Design the suction cup for a robot gripper that lifts cartons and filled bags; at 42 per gripper, 63,000 are needed a year. It is pushed by hand onto a fixed fitting: below a flat shoulder comes a stem 9 mm thick and 6.5 mm long, then a 12 mm barb whose tip ends 9 mm below the shoulder. The nearest cups stand 37.6 mm away, centre to centre, and the lip may lie up to 35 mm below the shoulder. At 45 % vacuum (46 kPa) each cup has to hold 21 N, on surfaces that are uneven by 8 mm and slope by up to 10 degrees.

Holding 21 N at 46 kPa takes 457 mm² of effective area. The lip is 33 mm across and encloses a 31 mm circle, 755 mm², which leaves a reserve for the bellows' distortion; a pull test must confirm it.

Natural rubber is soft and stretches far, so the cup can be moulded in one piece and blown off its mandrel. One and a half folds give about 11 mm of stroke for the 8 mm of unevenness, and let the lip tilt. The fold is 36 mm wide, so neighbours clear each other by 1.6 mm.

The neck's bore is 8 mm and grips the 9 mm stem over 6.5 mm. Under it the inside widens to 13 mm, so the barb sits behind a step and the load can't draw the cup off. The cup is 27.5 mm high. Its lip ends in a 1 mm wide edge that bends to the surface.

CAD program (build123d, mm):

```python
"""Cup. z counts up from the lip's edge; the top of the neck, at z = 27.5, meets the fitting's shoulder."""

from build123d import *

LIP_D, WAIST_D, FOLD_D, NECK_D, CUP_H = 33, 20.4, 36, 18, 27.5
WAIST_Z, FOLD_Z, NECK_Z = 6.7, 11.5, 17.5
CUP_WALL = 1.5
NECK_BORE = 8
NECK_GRIP = 6.5


def outline(points, plane=Plane.XY, radius=0):
    with BuildSketch(plane) as sketch:
        with BuildLine():
            Polyline(points, close=True)
        make_face()
        if radius:
            fillet(sketch.vertices(), radius)
    return sketch.sketch


CUP_INSIDE = [(LIP_D / 2 - 1, 0), (WAIST_D / 2 - CUP_WALL - 1.2, WAIST_Z - 0.1), (FOLD_D / 2 - CUP_WALL, FOLD_Z), (NECK_D / 2 - 1.5, NECK_Z - 0.8),
              (NECK_D / 2 - 2.5, CUP_H - NECK_GRIP), (NECK_BORE / 2, CUP_H - NECK_GRIP), (NECK_BORE / 2, CUP_H)]

waist, fold, neck = (WAIST_D / 2 - 0.6, WAIST_Z), (FOLD_D / 2 + 1.2, FOLD_Z), (NECK_D / 2, NECK_Z)
with BuildPart() as cup:
    with BuildSketch(Plane.XZ) as wall:
        add(outline([*CUP_INSIDE, (NECK_D / 2, CUP_H), neck, fold, waist, (LIP_D / 2, 0.7), (LIP_D / 2, 0)]))
        for corner, radius in ((waist, 0.9), (fold, 1.1), (neck, 2), ((NECK_D / 2, CUP_H), 0.8), (CUP_INSIDE[1], 2.2), (CUP_INSIDE[2], 0.4)):
            fillet(wall.vertices().sort_by_distance((*corner, 0))[0], radius)
    revolve(axis=Axis.Z)

result = cup.part
```
